This bracket holds the moving end of a cable chain on a router's gantry. It mounts on the outer face of an upright steel plate and shares two M5 screws that already hold the gantry's beam, one 20 mm above the other.

Use the lower screw's centre, on the plate's face, as the datum. The chain's end link needs a level seat facing up, 29.5 mm below. The link's floor reaches from 25 to 40 mm behind the datum, and its middle is 27.5 mm out from the plate. Two M3 screws go through it, 31 mm behind, at 20 and 35 mm out. Lock nuts go on from beneath, so leave room for them. In front of its floor the link has a tongue for a cable tie, 6 mm wide and from 15 to 25 mm behind the datum. The tie goes round it, so keep the space beneath it open.

Chain and cables weigh less than 0.5 kg and are moved gently, at 0.5 m/s². The surroundings are dusty but dry. We need 300 a year.

The seat is level and the mounting face upright, so one fold joins them. I use 3 mm 5052-H32, cut by laser, folded at a 3 mm inside radius and anodised.

The upright leg is 60 mm high and covers both beam screws with 5.5 mm holes. From there it slopes down and back to the fold, because the seat lies behind the screws and well below them.

The foot leaves the fold 30 mm wide and narrows to a 15 mm tongue, as long as the link's floor, which leaves the cable tie free in front of it. The tongue reaches 42 mm out, past the outer M3 screw, and its underside is open for the nuts.

Half a kilogram, 5 N at 27.5 mm out, bends the 30 mm fold with 138 N mm. Over a section modulus of 30 x 3² / 6 = 45 mm³ that is 3 MPa, so the load is no concern.

The part in FreeCAD (millimetres):

```python
"""Y chain bracket. x points out from the plate's face, y backward and z up from the foot's underside; the brief's datum lies at (0, 66, 32.5)."""

import math
import FreeCAD as App
import Part
from FreeCAD import Vector

X, Y, Z = Vector(1, 0, 0), Vector(0, 1, 0), Vector(0, 0, 1)
SIDES = (-1, 1)
CLEAR = {3: 3.4, 4: 4.5, 5: 5.5}
CELL = 20
FRAME = 1000
RAIL_X = (FRAME - CELL) / 2
SILL_Z = 20
SILL_TOP = SILL_Z + CELL
B625 = (5, 8.5, 16, 5)
SHIM_T = 1
HUB = B625[3] + SHIM_T / 2  # half the width over the inner rings
Y_SPACER = 11
PLATE_T = 4
GANTRY_Y = -52  # the Y motors' axis
PLATE_X = RAIL_X + HUB + Y_SPACER
BEAM_BEHIND = 56
BEAM_Z = 183
BEAM_CORES = [(BEAM_BEHIND + i * CELL / 2, BEAM_Z + j * CELL) for i in SIDES for j in (-1, 0, 1)]
LINK = 18
LINK_TURN = 22.5
CHAIN_H = 17
CHAIN_RISE = LINK / math.tan(math.radians(LINK_TURN / 2))
END_SCREW = 15
END_SCREW_SIDE = 7.5
Y_LINKS = (20, 15)
TRAY_T = 3
Y_CHAIN = Vector(538, -30, SILL_TOP + TRAY_T + CHAIN_H / 2)  # pin of the fixed end
Y_CHAIN_END = Y_CHAIN + Y * (LINK * (Y_LINKS[0] - Y_LINKS[1])) + Z * CHAIN_RISE
BRACKET_T = 3
Y_BRACKET_Z = Y_CHAIN_END.z - CHAIN_H / 2 - BRACKET_T
Y_BRACKET_FOLD = (76, 106)
Y_BRACKET_FOOT, Y_BRACKET_LEG = [(10, 76), (15, 91), (42, 91), (42, 106)], [(18, 76), (22, 57), (60, 57), (60, 76), (22, 106)]
Y_BRACKET_SCREWS = BEAM_CORES[3:5]


def plate(corners, t, radius=0, holes=(), keep=0):
    """A flat plate on z = 0 with rounded corners (but for the first `keep`), less holes given as (diameter, places)."""
    points = [Vector(x, y, 0) for x, y in corners]
    solid = Part.Face(Part.makePolygon(points + points[:1])).extrude(Z * t)
    if radius:
        middles = [p + Z * (t / 2) for p in points[keep:]]
        edges = [e for e in solid.Edges if any(e.CenterOfMass.distanceToPoint(m) < 0.01 for m in middles)]
        solid = solid.makeFillet(radius, edges)
    for d, places in holes:
        for x, y in places:
            solid = solid.cut(Part.makeCylinder(d / 2, t + 2, Vector(x, y, -1)))
    return solid


def leg(start, fold, edge, t, holes):
    """One flat of a folded angle: x from the outer corner, y along the fold."""
    return plate([(start, fold[1]), (start, fold[0]), *edge], t, 2, holes, keep=2)


def folded(foot, upright, fold, t, r):
    """An angle folded along y, its outer corner on the y axis: the foot lies along x, the upright along z."""
    c = r + t

    def arc(radius):
        m = c - radius * math.sqrt(0.5)
        return Part.Arc(Vector(c - radius, fold[0], c), Vector(m, fold[0], m), Vector(c, fold[0], c - radius)).toShape()

    profile = Part.Wire([
        arc(c),
        Part.makeLine(Vector(c, fold[0], 0), Vector(c, fold[0], t)),
        arc(r),
        Part.makeLine(Vector(t, fold[0], c), Vector(0, fold[0], c)),
    ])
    bend = Part.Face(profile).extrude(Y * (fold[1] - fold[0]))
    standing = App.Placement(X * t, App.Rotation(Y, -90))
    upright = upright.transformed(standing.toMatrix())
    return bend.fuse([foot, upright]).removeSplitter()


def y_bracket_legs():
    chain = [(Y_CHAIN.x - PLATE_X - PLATE_T + s * END_SCREW_SIDE, Y_CHAIN_END.y - END_SCREW - GANTRY_Y) for s in SIDES]
    foot = leg(2 * BRACKET_T, Y_BRACKET_FOLD, Y_BRACKET_FOOT, BRACKET_T, [(CLEAR[3], chain)])
    upright = leg(2 * BRACKET_T, Y_BRACKET_FOLD, Y_BRACKET_LEG, BRACKET_T, [(CLEAR[5], [(z - Y_BRACKET_Z, u) for u, z in Y_BRACKET_SCREWS])])
    return foot, upright, Y_BRACKET_FOLD, BRACKET_T, BRACKET_T


result = folded(*y_bracket_legs())
Part.show(result)
```
